- Job: centre and grip a plain 12 mm h6 tool shank in an ER32 chuck, and open again by itself. Shanks down to 11.5 mm must also hold.
- Datum: front face and axis; depths run back from the face. Overall length 40 mm, largest diameter 33 mm.
- Chuck socket: 8° a side, bearing on the part at 32 mm diameter, 12.7 mm deep.
- Nut seat: 30° a side. The nose must reach full diameter within its 5.5 mm length.
- Nut's pull-out lip: needs free space from 5.5 to 9.1 mm depth, down to 29.2 mm diameter; it clears corner radii of up to 1 mm at the bottom, and pulls forwards to free the part.
- Loads: 17 kN axial thrust from the nut; radial forces on the shank total 87 kN.
- Run-out between socket seat and shank: 0.003 mm.
- Life 7,000 clampings at 20,000 rpm, in cutting fluid and chips.
- 20,000 a year.

The part must be a stiff grip and a spring at once, so it is one sleeve of 42CrMo4, turned from bar, slit, hardened through and ground.

Six slots from each end, in turn, let both ends close together. Closing by 0.5 mm takes 1.57 mm from the circumference, or 0.26 mm from each of the six slots open at an end. At 0.7 mm wide, they keep 0.44 mm.

A 63 mm saw cuts them, so their ends are arcs. Two reliefs, 16 mm across and 3 mm wide, remove the thin tips those arcs would leave at the bore, where the bars pivot. Bridges 11 and 9 mm long remain, and three lands grip the shank.

A 0.2 mm rim avoids a knife edge behind the nose. The groove's front root radius is only 0.5 mm, which leaves 1.4 mm of flat wall for the nut's lip to pull on. The rear root has 0.8 mm.

The model, in build123d:

```python
"""Collet."""

from math import radians, sqrt, tan
from build123d import *

LENGTH = 40
OUTER_D = 33
BORE_D = 12
BORE_CHAMFER = 0.3
NOSE_ANGLE = 30
NOSE_L = 5.5
RIM_W = 0.2  # plain land at the full diameter, which snaps behind the nut's lip
EDGE_R = 0.3
GROOVE_W = 3.6
GROOVE_D = 29.2
GROOVE_FRONT_R = 0.5  # leaves a flat wall for the lip to pull on
GROOVE_REAR_R = 0.8
SHOULDER_CHAMFER = 0.6
TAPER_ANGLE = 8
GAUGE_D = 32
GAUGE_DEPTH = 12.7
REAR_CHAMFER = 0.4
SLOTS = 12
SLOT_W = 0.7
FRONT_SLOT_END = 38.2  # depth at which a front slot runs out of the taper
REAR_SLOT_END = 0.6  # depth at which a rear slot runs out of the nose cone
SAW_D = 63
FRONT_SAW_OFFSET = 35  # saw's centre from the axis, which sets the rear webs
REAR_SAW_OFFSET = 36  # the same for the front webs
RELIEF_D = 16
RELIEF_W = 3
RELIEF_R = 0.5
FRONT_WEB_L = 11  # at the bore
REAR_WEB_L = 9
RIM_DEPTH = NOSE_L - RIM_W
SHOULDER_DEPTH = NOSE_L + GROOVE_W
RELIEF_DEPTHS = (FRONT_WEB_L, LENGTH - REAR_WEB_L - RELIEF_W)
SLOT_PITCH = 360 / SLOTS


def nose_r(depth):
    return OUTER_D / 2 - (RIM_DEPTH - depth) * tan(radians(NOSE_ANGLE))


def taper_r(depth):
    return GAUGE_D / 2 - (depth - GAUGE_DEPTH) * tan(radians(TAPER_ANGLE))


def saw_lead(offset, r):
    """How far ahead of its centre the saw cuts at radius r."""
    return sqrt((SAW_D / 2) ** 2 - (offset - r) ** 2)


FRONT_SAW_DEPTH = FRONT_SLOT_END - saw_lead(FRONT_SAW_OFFSET, taper_r(FRONT_SLOT_END))
REAR_SAW_DEPTH = REAR_SLOT_END + saw_lead(REAR_SAW_OFFSET, nose_r(REAR_SLOT_END))

with BuildPart() as collet:
    # Sleeve: face, nose cone, groove, taper and bore
    with BuildSketch(Plane.XZ) as section:
        with BuildLine():
            Polyline(
                (BORE_D / 2, 0),
                (nose_r(0), 0),
                (OUTER_D / 2, -RIM_DEPTH),
                (OUTER_D / 2, -NOSE_L),
                (GROOVE_D / 2, -NOSE_L),
                (GROOVE_D / 2, -SHOULDER_DEPTH),
                (taper_r(SHOULDER_DEPTH + SHOULDER_CHAMFER) - SHOULDER_CHAMFER, -SHOULDER_DEPTH),
                (taper_r(SHOULDER_DEPTH + SHOULDER_CHAMFER), -SHOULDER_DEPTH - SHOULDER_CHAMFER),
                (taper_r(LENGTH - REAR_CHAMFER), REAR_CHAMFER - LENGTH),
                (taper_r(LENGTH - REAR_CHAMFER) - REAR_CHAMFER, -LENGTH),
                (BORE_D / 2, -LENGTH),
                close=True,
            )
        make_face()
        fillet(section.vertices().sort_by_distance((GROOVE_D / 2, -NOSE_L))[0], GROOVE_FRONT_R)
        fillet(section.vertices().sort_by_distance((GROOVE_D / 2, -SHOULDER_DEPTH))[0], GROOVE_REAR_R)
        fillet(section.vertices().sort_by_distance((nose_r(0), 0))[0], EDGE_R)
        chamfer(section.vertices().group_by(Axis.X)[0], BORE_CHAMFER)
    revolve(axis=Axis.Z)

    # Reliefs in the bore
    with BuildSketch(Plane.XZ):
        with Locations([(BORE_D / 2, -depth - RELIEF_W / 2) for depth in RELIEF_DEPTHS]):
            RectangleRounded(RELIEF_D - BORE_D, RELIEF_W, RELIEF_R)
    revolve(axis=Axis.Z, mode=Mode.SUBTRACT)

    # Front slots
    with BuildSketch(Plane.XZ):
        with Locations((FRONT_SAW_OFFSET, -FRONT_SAW_DEPTH / 2)):
            SlotCenterToCenter(FRONT_SAW_DEPTH, SAW_D, rotation=90)
    front_slot = extrude(amount=SLOT_W / 2, both=True, mode=Mode.PRIVATE)
    with PolarLocations(0, SLOTS // 2):
        add(front_slot, mode=Mode.SUBTRACT)

    # Rear slots, midway between them
    with BuildSketch(Plane.XZ):
        with Locations((REAR_SAW_OFFSET, -(REAR_SAW_DEPTH + LENGTH) / 2)):
            SlotCenterToCenter(LENGTH - REAR_SAW_DEPTH, SAW_D, rotation=90)
    rear_slot = extrude(amount=SLOT_W / 2, both=True, mode=Mode.PRIVATE)
    with PolarLocations(0, SLOTS // 2, start_angle=SLOT_PITCH):
        add(rear_slot, mode=Mode.SUBTRACT)

result = collet.part
```
